- Shelf that carries a navigation lidar and a camera in front of a truck's arch.
- Datum: arch's front face, middle line, shelf's underside.
- Arch face: 2 thick steel sheet, free from 10 below to 70 above the datum over the shelf's width, but for a 12 hole that passes the camera's lead, 18 right of the middle line (seen from the front) and 33 above the datum.
- On the shelf: a block 104 wide, from 44 to 142 ahead.
- M6 screws from below at ±40, 101 ahead, and on the middle line, 57 ahead; M4 at ±30, 129 ahead.
- Lidar: 120 wide, from 33 to 153 ahead, its underside at 56.
- Load: 2 kg centred 93 ahead, with 3 g jolts at door sills.
- The lidar must stay level; 300 a year.

A jolt gives 2 x 9.81 x 3 x 0.093 = 5.5 N m at the arch. The bracket's own 0.73 kg, centred 67 ahead, adds 0.73 x 9.81 x 3 x 0.067 = 1.4 N m, which makes 6.9 N m. The thin arch face is the weak partner, so the bracket has to spread this over a good height.

It is a U in 3 mm S235, laser-cut and bent twice. Its cheeks are 67 high where they are welded to the arch, and the moment becomes a couple of about 103 N there. Towards the front they fall to 29, because the moment does too.

The U is 132 wide outside and 126 inside. The lidar's back end, which dips just below the cheeks' top edges, so has 3 on each side. The flat floor between the bends is 120 wide and takes the 104 block.

The shelf ends at 142, flush with the block. Five holes take the screws from below.

The part in OpenSCAD (millimetres):

```openscad
// Lidar bracket.

$fn = 96;
eps = 0.01;

SIDES = [1, -1];
// ISO 273 clearance holes
CLEAR_4 = 4.5;
CLEAR_6 = 6.6;
BRACKET_HALF = 66;
BRACKET_Y = -142;
BRACKET_Z = 1555;
BRACKET_T = 3;
BRACKET_NOSE = 1584;
BRACKET_ROOT = 1622;
NOSE_R = 5;
LIDAR_Y = -93;
LIDAR_POSTS = [[-40, -8], [40, -8], [0, 36]];
TOP_CAMERA_Y = -36;
TOP_CAMERA_SCREW_X = 30;

TOP_CAMERA_SCREWS = [for (s = SIDES) [s * TOP_CAMERA_SCREW_X, TOP_CAMERA_Y]];

t = BRACKET_T;
half = BRACKET_HALF;

// A block with bottom corners of radius r, centred on the bends of the sheet.
module trough(r, top) {
    x = half - 2 * t;
    hull() {
        for (s = SIDES)
            translate([s * x, 2 * t]) circle(r);
        translate([-x - r, 2 * t]) square([2 * (x + r), top - 2 * t]);
    }
}

// The section of the bent sheet.
module strip() {
    difference() {
        trough(2 * t, 100);
        trough(t, 100 + eps);
    }
}

// The side view, y to the right and z up, with a rounded nose.
module side() {
    root = BRACKET_ROOT - BRACKET_Z;
    nose = BRACKET_NOSE - BRACKET_Z;
    slope = (root - nose) / -BRACKET_Y;
    hull() {
        polygon([[0, 0], [0, root], [BRACKET_Y, 0]]);
        translate([BRACKET_Y + NOSE_R, nose + NOSE_R * (slope - sqrt(1 + slope * slope))])
            circle(NOSE_R);
    }
}

module bore(d, z0, z1, spots) {
    for (p = spots)
        translate([p[0], p[1], z0 - eps])
            cylinder(d = d, h = z1 - z0 + 2 * eps);
}

difference() {
    intersection() {
        rotate([90, 0, 0])
            linear_extrude(-BRACKET_Y) strip();
        rotate([90, 0, 90])
            linear_extrude(2 * (half + 1), center = true) side();
    }
    translate([0, LIDAR_Y, 0]) {
        bore(CLEAR_6, 0, t, LIDAR_POSTS);
        bore(CLEAR_4, 0, t, TOP_CAMERA_SCREWS);
    }
}
```
